- An insulating spacer between the upper edges of a busway's live bars and the earthed cover above them, in each end leg. It limits how far the bars can lift when the section is turned over or handled.
- Datum: the leg's corner on the centre line; x runs along the leg.
- Below: the wrapped bar stack, 57 mm high, standing on 2.5 mm supports.
- Above: the cover, 62 mm over the lower one. It must land on its metal seats even if the stack is up to 0.5 mm too high.
- Beside: channel webs 30 mm apart.
- Toward the corner: hand-folded laps of the wrap, up to x = 35.
- Toward the end: a foam seal from x = 368, which bulges up to 2 mm when squeezed.
- 690 V; bars near 80 °C; sealed indoors.
- Two per product, so 2,000 a year.

Nominally 62 - 57 - 2.5 = 2.5 mm is free above the stack. The strip is 1.5 mm thick and leaves the last 1 mm empty on purpose. A strip that filled the room would hold the cover off its seats as soon as a stack came out too high, and both seal and earth contact would suffer. So would 2 mm sheet: a stack 0.5 mm too high uses up all of the 0.5 mm over it, and the adhesive, about 0.1 mm, and any excess in the sheet's thickness then hold the cover off its seats. Over 1.5 mm sheet, 1 - 0.5 - 0.1 = 0.4 mm is left for that excess. The bars can still lift by only about 0.9 mm. The upper strip in the middle leg lies under the same welded cover, so its designer is asked to change it from 2 to 1.5 mm sheet as well.

GPO-3, a glass-mat polyester laminate, insulates, stays stiff at 80 °C and comes as flat sheet. A plain rectangle needs only sawing, so 2,000 a year call for no tool.

It is 29 mm wide, which leaves 0.5 mm to each web, so it drops in freely.

Its 331 mm length runs from x = 35 to 366. It starts where the wrap's uneven laps end, since it would rock on them, and stops 2 mm short of the foam seal to leave room for the bulge. Adhesive on its underside holds it on the wrap while the cover goes on.

CAD program (CadQuery, mm):

```python
"""Top leg strip, drawn about its own middle, which lies 200.5 along the leg from the corner; its underside is at z = 0."""

import cadquery as cq

LEG = 390  # to the housing's end
HEIGHT = 114
WALL = 3
TRAY = 23  # depth inside the rims
COVER_HIGH = WALL + TRAY
ROOM_HIGH = HEIGHT - 2 * COVER_HIGH
BARS = 4
BAR_THICK = 6
BAR_HIGH = 55
FILM = 0.5  # two layers of 0.25
WRAP = 0.5  # two turns of 0.25 round the whole stack
LINER = 0.5  # thickness
STACK_PITCH = BAR_THICK + 2 * FILM
STACK_HIGH = BAR_HIGH + 2 * (FILM + WRAP)
STACK_HALF = BARS / 2 * STACK_PITCH + WRAP + LINER
WEB_IN = STACK_HALF
EDGE_ROOM = (ROOM_HIGH - STACK_HIGH) / 2
STRIP_PLAY = 0.5  # beside the strips
TOP_PLAY = 1  # over the top strips, for a high stack, adhesive and thick sheet; the stack stands on the bottom ones
STRIP_WIDE = 2 * (WEB_IN - STRIP_PLAY)
STRIP_FROM = 35  # leaves the elbows free for the laps of the wrap
THROAT = LEG - 12  # sealant lies ahead of this, the foam seal behind it
SEAL_LONG = 10
STRIP_TO = THROAT - SEAL_LONG - 2  # leaves the seal room to bulge
length = STRIP_TO - STRIP_FROM
thickness = EDGE_ROOM - TOP_PLAY

strip = cq.Workplane("XY").box(length, STRIP_WIDE, thickness, centered=(True, True, False))

result = strip
```
